- Two of these stand lengthwise in the tail of an unmanned vehicle, 70 mm left and right of its middle. They pass suspension and towing loads into the cargo bay's rear bulkhead.
- Datum: foot of the bulkhead; "back" is toward the tail.
- Bulkhead: from 0 to 138 up. Tail panel: 218 back, from 22 to 138 up. Top skin: 138 up.
- Two cross plates, 4 mm thick, hold the coil-overs' heads. They cross the ribs 71 and 101 back, from 78 to 138 up, and may be slotted from below.
- A bump buffer's channel, 60 long, lies between the ribs, centred 67 back, its underside 183 below.
- A tow plate, 6 mm thick, lies between them from 6 to 12 up, to 205 back.
- Loads on the pair: 5 kN upward at the cross plates and, at full bump, another 5 kN at the buffer; 6 kN of towing pull.
- Mud and water. 400 a year.

The main loads lie in the rib's plane, so a flat 3 mm plate of S235, laser cut, is enough. It needs no bend.

At the cross plates each rib takes 2.5 kN, 86 mm from the bulkhead: 215 N m. At full bump the buffer adds 2.5 kN at 67 mm, or 168 N m. The plate is 138 mm deep at the bulkhead, with a modulus of 9.5 cm³, so it sees 40 MPa. Two slots, 4.2 mm wide and 30 mm deep, open at the top. The cross plates have matching slots from below, so they drop in and locate themselves for welding.

The foot reaches 183 mm down to the buffer. A window with 15 mm corners turns this part into two legs about 35 mm wide; 2.5 kN over both is about 12 MPa. The window ends 22 mm below the datum, so the tow plate is welded to an unbroken band. Behind the foot the edge slants up to the tail panel's lower edge.

The model, in CadQuery:

```python
"""Tail rib. x runs back from the vehicle's middle and y up from the ground; the foot of the bulkhead is at x = 522, y = 690."""

import cadquery as cq

WHEELBASE = 950
AXLE_Y = -WHEELBASE / 2  # the rear axle is the front one turned half round
THICK = 3
RIM_Z = 828
DECK_Z = 690
BULKHEAD_Y = 522
TAIL_Y = 740
TAIL_Z = 712
BUFFER_Y = 585
BUFFER_PLATE_Z = 507
WEB, WEB_SPAN = 4, 292  # thickness of the cross plates, here and on the axle, and the room between the axle's two
WEB_Y = AXLE_Y - WEB_SPAN / 2 - WEB  # front face of the front axle's cross plates
FORK_PLAY = 0.4
EYE_WIDTH = 26
EYE_GAP = EYE_WIDTH + FORK_PLAY  # the room between the two cross plates, for the coil-overs' heads
BRIDGE_Y = (-WEB_Y - WEB / 2, -WEB_Y - WEB * 1.5 - EYE_GAP)  # the plates on each side of the coil-overs' upper eyes
BRIDGE_LAP = 30
RIB_BACK = [(BULKHEAD_Y, RIM_Z), (BULKHEAD_Y, DECK_Z), (BUFFER_Y - 36, BUFFER_PLATE_Z), (BUFFER_Y + 50, BUFFER_PLATE_Z)]
outline = [*RIB_BACK, (TAIL_Y, TAIL_Z), (TAIL_Y, RIM_Z)]
window = [(560, 668), (582, 552), (618, 552), (678, 668)]

slots = (
    cq.Workplane("XY")
    .pushPoints([(y, RIM_Z) for y in BRIDGE_Y])
    .rect(WEB + 0.2, 2 * BRIDGE_LAP + 0.4)
    .extrude(THICK / 2, both=True)
)
hole = (
    cq.Workplane("XY")
    .polyline(window)
    .close()
    .extrude(THICK / 2, both=True)
    .edges("|Z")
    .fillet(15)
)
plate = (
    cq.Workplane("XY")
    .polyline(outline)
    .close()
    .extrude(THICK / 2, both=True)
    .cut(slots)
    .cut(hole)
)

result = plate
```
